- A rest for the hook that keeps a robot's wing shut, and the anchor of the rubber band that closes the hook.
- Stands square on a 3 mm mounting plate, over a 4.5 mm hole. The hole is 15.5 mm above the hook's pivot and 20 mm to one side.
- The hook is a 3 mm plate, its middle 66 mm from the mounting plate. When shut, its top edge lies 11.5 mm above the pivot and bears up against the stop.
- The band is a loop of 1.5 mm latex cord in a plane 72 mm from the mounting plate. It pulls with about 2 N and must not slip off.
- The servo that moves the hook can press it on the stop with 0.3 N m.
- Two a year.

The hole's height and the hook's edge leave 4 mm of radius, so the stop is 8 mm bright bar, 75.5 mm long. The servo presses with 0.3 N m / 20 mm = 15 N, 66 mm out from the plate. That is 1 N m on a modulus of 50 mm³, or 20 MPa, and the bar bends by about 0.1 mm. Aluminium 6061 is stiff enough and light.

The hook bears on the plain part of the bar. Beyond it a groove, 6 mm in diameter and 3 wide, is centred 72 mm out for the band, and a 2 mm rim at full diameter keeps the band on.

The other end is tapped M4, 10 mm deep, so one screw through the mounting plate holds it. The lathe makes all of this from bar that needs no work on its outside.

CAD program (CadQuery, mm):

```python
"""Latch stop."""

import cadquery as cq

PITCH = {3: 0.5, 4: 0.7, 5: 0.8, 6: 1.0, 8: 1.25}  # ISO coarse threads
TUBE = 25
LENGTH = 685
LATCH_POST_Y = LENGTH - 2 * TUBE
KEEPER = (566, 245)
LATCH_T = 3
LATCH_STOP_D = 8
BAND_D = 1.5
BAND_CORE = 6
BAND_NECK = 6
BAND_LIP = 2
BAND_Y = KEEPER[0] - LATCH_T / 2 - BAND_NECK + 1.5


def tap(body, d, depth):
    """A blind thread, drilled three pitches deeper."""
    return (
        body.faces("<Z").workplane(origin=(0, 0, 0)).hole(d, depth)
        .faces("<Z").workplane(origin=(0, 0, 0)).hole(round(d - PITCH[d], 1), depth + 3 * PITCH[d])
    )


latch_stop = (
    cq.Workplane("XY")
    .circle(LATCH_STOP_D / 2).extrude(LATCH_POST_Y - LATCH_T - BAND_Y - BAND_D)
    .faces(">Z").workplane().circle(BAND_CORE / 2).extrude(2 * BAND_D)
    .faces(">Z").workplane().circle(LATCH_STOP_D / 2).extrude(BAND_LIP)
)

result = tap(latch_stop, 4, 10)
```
